Between a quartz vessel and the live heater foil round it goes a layer that insulates 208 V, passes 13 kW/m² and lets the foil move. The vessel is 289.4 mm across, with a 22 mm corner radius and a centre well that drops 3 mm below its floor, 72 mm across the bottom and 84 mm at the rim, with corner radii of 10 and 5 mm; measured from the floor's flat underside, the foil reaches 199.5 mm up the wall. Each 175 mm length of foil outgrows the quartz by 0.56 mm as it heats to about 256 °C. Two sensors must touch bare quartz in the well: a copper lug 18 x 12 mm with 4 mm corners, centred 9 mm from the axis, and a 12 mm round cap centred 15 mm out on the opposite side. One is needed per tank, 100 a year.

Soft silicone, filled to conduct about 1 W/mK, does all three jobs if the thickness is right. At 0.5 mm it costs 13,000 × 0.0005 / 1 = 6.5 K, and the foil's ends, moving 0.28 mm each, shear it by a little over half its thickness. A thinner coat would be strained harder; a thicker one would run the foil hotter.

No form is needed. The vessel turns upside down while thinned silicone is poured over it and drains to an even film, in two coats. A lamp inside the clear vessel shows pinholes in the black coat before any foil goes on; a spark test would need a conductor behind the coat, and quartz is none.

The coat covers floor, corner and wall up to 230.5 mm, which is 31 mm beyond the foil. Masks leave two windows in the well, each 0.5 mm larger all round than its sensor.

The model, in CadQuery:

```python
"""Bond coat. Soft, heat-conducting silicone: it insulates the foil, and shears 0.28 at each end as the foil outgrows the quartz.

z = 0 lies 35.5 below the floor's flat underside, z runs to the mouth, and x points to the tank's lead outlet.
"""

from math import tan
import cadquery as cq

OUTLET_AT = 28
BORE, QUARTZ = 279.4, 5  # wall
QUARTZ_R = BORE / 2 + QUARTZ
FLOOR_Z, WELL_R, WELL_RIM_R, WELL_DEPTH = 35.5, 36, 42, 3
WELL_Z = FLOOR_Z - WELL_DEPTH
KNUCKLE = 22
CRUCIBLE_OUTSIDE = [  # r, z and corner radius
    (0, WELL_Z), (WELL_R, WELL_Z, 2 * QUARTZ), (WELL_RIM_R, FLOOR_Z, QUARTZ), (QUARTZ_R, FLOOR_Z, KNUCKLE)]
BOND_T = 0.5
JACKET_TOP = 266
SENSOR_AT, LUG_X, SWITCH_X = 12, 9, -15
LUG_L, LUG_W, LUG_CORNER, CAP_D, WINDOW_PLAY = 18, 12, 4, 12, 0.5


def contour(corners, thickness=0):
    """Both ends of each straight between the rounded corners, moved outward by the thickness."""
    points = [cq.Vector(*c[:2]) for c in corners]
    ways = [(b - a).normalized() for a, b in zip(points, points[1:])]
    trims = [c[2] * tan(u.getAngle(v) / 2) for c, u, v in zip(corners[1:-1], ways, ways[1:])]
    trims = [0, *trims, 0]
    ends = []
    for i, way in enumerate(ways):
        out = cq.Vector(way.y, -way.x) * thickness
        for p in (points[i] + way * trims[i] + out, points[i + 1] - way * trims[i + 1] + out):
            ends.append((p.x, p.y))
    return ends


def coat_section(thickness):
    """Half section of an even coat on the crucible's outside."""
    corners = [*CRUCIBLE_OUTSIDE, (QUARTZ_R, JACKET_TOP)]
    outer = contour(corners, thickness)
    inner = contour(corners)[::-1]
    section = cq.Workplane("XZ").moveTo(*outer[0]).lineTo(*outer[1])
    for arc_end, line_end in zip(outer[2::2], outer[3::2]):
        section = section.tangentArcPoint(arc_end, relative=False).lineTo(*line_end)
    section = section.lineTo(*inner[0]).lineTo(*inner[1])
    for arc_end, line_end in zip(inner[2::2], inner[3::2]):
        section = section.tangentArcPoint(arc_end, relative=False).lineTo(*line_end)
    return section.close()


def sensor_windows():
    """Where the floor sensors touch the bare quartz."""
    lug = (
        cq.Workplane("XY", origin=(LUG_X, 0, WELL_Z))
        .rect(LUG_L + 2 * WINDOW_PLAY, LUG_W + 2 * WINDOW_PLAY)
        .extrude(-BOND_T)
        .edges("|Z").fillet(LUG_CORNER + WINDOW_PLAY)
    )
    switch = (
        cq.Workplane("XY", origin=(SWITCH_X, 0, WELL_Z))
        .circle(CAP_D / 2 + WINDOW_PLAY)
        .extrude(-BOND_T)
    )
    return lug.union(switch).rotate((0, 0, 0), (0, 0, 1), SENSOR_AT - OUTLET_AT)


coat = coat_section(BOND_T).revolve(360, (0, 0, 0), (0, 1, 0)).cut(sensor_windows())

result = coat
```
